The posts of our school blackboard stand are braced to their feet, front and back, so that leaning on the board doesn't work the post loose. I'd like you to take that brace. It's 800 a year, indoors, in plain view and within children's reach.

Measure from the corner where the post's upright face meets the level top of the foot. The post has a mortise 83.8 high, 10 wide and 22 deep, centred 360.5 up. The foot has one 37.4 long, 10 wide and 22 deep, centred 160.5 out. Both lie in the middle of their pieces, and both go in square to the face. The post is 50 wide and the foot 65; don't stand out past the post.

Leaning puts up to 540 N along the brace, in push or in pull.

A line through the two mortise centres stands at 24 degrees to the post, so that is the brace's angle. I saw it from pine, 50 x 30 mm, with the grain along it. Pushing with 540 N gives only 0.4 MPa.

Stub tenons 20 mm long and 9.8 mm thick enter square to each face, with 0.2 mm for glue. The cutter's relief, 6 mm across at the root corners, leaves a 31 mm neck on the foot's stub, which sees 1.8 MPa in pull. The post's stub is cut off where the 50 mm stock ends, so no wider plank is needed.

At 24 degrees the top would run out to a feather edge that splinters, so 3 mm is sawn off the toe. The long edges get 4 mm chamfers for the hands, stopped short of the joints so that the shoulders stay full.

The model, in CadQuery:

```python
"""Strut."""

from math import cos, radians, sin, tan
import cadquery as cq

GLUE = 0.2  # a tenon is so much thinner and narrower than its mortise
LEAD = 1.5  # chamfer on the ends of the stand's tenons
TIP = 1  # the point of the chamfer cutter runs so far outside an edge
BRACE_W, BRACE_T = 50, 30
BRACE_CHAMFER, BRACE_STOP = 4, 40
STUB_MORTISE, STUB_L, STUB_MARGIN, RELIEF = 10, 20, 8, 6
STRUT_RISE, STRUT_ANGLE = 422, 24
STRUT_TOE = 3  # so much is sawn off the feather edge at the top of a strut


def stub_width(angle):
    return (BRACE_W - 2 * STUB_MARGIN) / sin(radians(angle))


def brace_ends(rise, angle):
    """The middle of each shoulder, the turn that points y along its tenon, and its angle to the long edge."""
    length, other = rise / cos(radians(angle)), 90 - angle
    return [((BRACE_W / 2 / tan(radians(angle)), BRACE_W / 2, 0), angle, angle),
            ((length - BRACE_W / 2 / tan(radians(other)), BRACE_W / 2, 0), -other, other)]


def brace_edges(rise, angle):
    """Start, end and y of the long and of the short edge of a brace."""
    length, slope = rise / cos(radians(angle)), tan(radians(angle))
    return [(0, length, 0), (BRACE_W / slope, length - BRACE_W * slope, BRACE_W)]


def stopped_chamfer(start, end, y, size):
    """What a 90 degree cutter takes from an edge of the underside, running along x."""
    width = 2 * (size + TIP)
    return (
        cq.Workplane("XY", origin=((start + end) / 2, y, -BRACE_T / 2))
        .slot2D(end - start + width, width)
        .extrude(size + TIP / 2, taper=45)
    )


def stub_tenon(angle):
    """A stub tenon along y, with the cutter's relief at its root."""
    width, thickness = stub_width(angle), STUB_MORTISE - GLUE
    relief = (
        cq.Workplane("XY")
        .pushPoints([(s * width / 2, RELIEF / 2) for s in (-1, 1)])
        .circle(RELIEF / 2)
        .extrude(thickness, both=True)
    )
    return (
        cq.Workplane("XY")
        .box(width, STUB_L, thickness, centered=(True, False, True))
        .edges("|X and >Y")
        .chamfer(LEAD)
        .cut(relief)
    )


# Spans a right angle. Its long edge lies on x, from the toe that meets the post.
long, short = brace_edges(STRUT_RISE, STRUT_ANGLE)
strut = (
    cq.Workplane("XY")
    .polyline([
        (STRUT_TOE, 0),
        (long[1], 0),
        (short[1], BRACE_W),
        (short[0], BRACE_W),
        (STRUT_TOE, STRUT_TOE * tan(radians(STRUT_ANGLE))),
    ])
    .close()
    .extrude(BRACE_T / 2, both=True)
)

# stub tenons, no wider than the brace
blank = cq.Workplane("XY").box(3 * STRUT_RISE, BRACE_W, BRACE_T, centered=(True, False, True))
for middle, turn, meets in brace_ends(STRUT_RISE, STRUT_ANGLE):
    tenon = stub_tenon(meets).rotate((0, 0, 0), (0, 0, 1), turn).translate(middle)
    strut = strut.union(tenon.intersect(blank))

for (start, end, y), out in ((long, -TIP), (short, TIP)):
    cut = stopped_chamfer(start + BRACE_STOP, end - BRACE_STOP, y + out, BRACE_CHAMFER)
    strut = strut.cut(cut).cut(cut.mirror("XY"))

result = strut
```
